- Closes the underside of a round, swivelling wheel unit and keeps its axle in.
- Datum: the swivel axis at floor level; x along the axle, z up, in mm.
- Unit's body: skirt of 27.5 outer and 26.1 inner radius, ending at z 6.2. Bosses at (0, ±18) end at z 12.5, cored for 2.6 × 8 tapping screws.
- Axle: 3 across at z 14. It lies in downward-open slots in two cheeks at x ±11 to ±13, which end at z 12.5.
- Wheels: 28 across, 6 wide, centred at x ±18.
- Crown gear on the axle, 14.7 across, between the swivel axis and one cheek.
- The unit turns in a pocket of about 29 radius.
- Load: the floor pushes the axle up, away from this part. It carries axle and wheels, under 30 g, when the robot is lifted.
- Hair, grit and small bumps from below.
- 100,000 per year.

Little load reaches this part, so a 1.5 mm ABS disc of 27.5 mm radius is enough. It lies at z 4.7 to 6.2, which leaves 0.45 mm under the crown gear and 4.7 mm above the floor. Its lower edge is rounded by 0.5 mm.

Two openings, 7.6 × 25.2 mm, give the wheels 0.8 mm at each side and about 1 mm at front and rear. Larger ones would let in more hair.

Two blocks rise inside the cheeks' width to z 12.4, 0.1 mm below the axle. They catch it when the robot is lifted and do not rub while it drives.

Two posts meet the body's bosses at z 12.5. Wells of 5.6 mm sink the screw heads out of reach of the floor. Two arcs of a 2 mm high rim fit inside the skirt with 0.2 mm of play and centre the cover.

Everything draws along z, so the mould needs no slides.

CAD program (FreeCAD, mm):

```python
"""Turret cover."""

from math import radians, tan

import FreeCAD as App
import Part
from FreeCAD import Vector

WALL = 2
THIN = 1.4
DRAFT = 1
CLEAR_D = 3.1
WELL_D = 5.6
TURRET_R = 27.5
TURRET_Z0 = 4.7
SKIRT_Z = 6.2
AXLE_D = 3
PLAY = 0.2
WHEEL_D = 28
TYRE_W = 6
WHEEL_X = 18
AXLE_Z, CHEEK_X0, CHEEK_X1 = WHEEL_D / 2, 11, 13
TURRET_SPOTS, TURRET_SPLIT_Z = [(0, -18), (0, 18)], AXLE_Z - AXLE_D / 2


def rect(x0, x1, y0, y1, z, grow=0):
    x0, x1 = min(x0, x1) - grow, max(x0, x1) + grow
    y0, y1 = y0 - grow, y1 + grow
    return Part.makePolygon([
        Vector(x0, y0, z), Vector(x1, y0, z), Vector(x1, y1, z), Vector(x0, y1, z), Vector(x0, y0, z),
    ])


def pad(x0, x1, y0, y1, z0, z1, draft=DRAFT):
    """A rectangular block from its root at z0 up to z1; it narrows by the draft."""
    inset = (z1 - z0) * tan(radians(draft))
    return Part.makeLoft([rect(x0, x1, y0, y1, z0), rect(x0, x1, y0, y1, z1, -inset)], True, True)


def post(spots, d, z0, z1, draft=DRAFT):
    """Round bosses or cored holes, d across at z1 and wider by the draft toward their root at z0."""
    h = z1 - z0
    return [Part.makeCone(d / 2 + h * tan(radians(draft)), d / 2, h, Vector(x, y, z0)) for x, y in spots]


def hole(spots, d, z0, z1):
    """Straight holes from their mouth at z0 to z1."""
    return [Part.makeCylinder(d / 2, z1 - z0, Vector(x, y, z0)) for x, y in spots]


base = Vector(0, 0, SKIRT_Z)
register = Part.makeCone(TURRET_R - THIN - PLAY, TURRET_R - THIN - PLAY - 0.1, 2, base)
register = register.cut(Part.makeCone(TURRET_R - THIN - 1.4, TURRET_R - THIN - 1.3, 2, base))
register = register.common(Part.makeBox(2 * CHEEK_X0, 2 * TURRET_R, 2, Vector(-CHEEK_X0, -TURRET_R, SKIRT_Z)))

disc = Part.makeCylinder(TURRET_R, SKIRT_Z - TURRET_Z0, Vector(0, 0, TURRET_Z0))
disc = disc.makeFillet(0.5, [e for e in disc.Edges if e.BoundBox.ZMax < TURRET_Z0 + 0.01])

bosses = [register] + post(TURRET_SPOTS, WELL_D + 2.6, SKIRT_Z, TURRET_SPLIT_Z)
cuts = []
for side in (-1, 1):
    bosses.append(pad(side * (CHEEK_X0 + 0.2), side * (CHEEK_X1 - 0.2), -5, 5, SKIRT_Z, TURRET_SPLIT_Z - 0.1))
    well = Part.makeBox(
        TYRE_W + 2 * 0.8, 2 * (11.8 + 0.8), SKIRT_Z - TURRET_Z0,
        Vector(side * WHEEL_X - TYRE_W / 2 - 0.8, -11.8 - 0.8, TURRET_Z0),
    )
    uprights = [e for e in well.Edges if abs(e.CenterOfMass.z - (TURRET_Z0 + SKIRT_Z) / 2) < 0.01]
    cuts.append(well.makeFillet(0.5 + 0.8, uprights))
cuts += post(TURRET_SPOTS, WELL_D, TURRET_Z0, TURRET_SPLIT_Z - WALL)
cuts += hole(TURRET_SPOTS, CLEAR_D, TURRET_Z0, TURRET_SPLIT_Z)

p = disc.multiFuse(bosses).removeSplitter()
for c in cuts:
    p = p.cut(c)

result = p.removeSplitter()
Part.show(result)
```
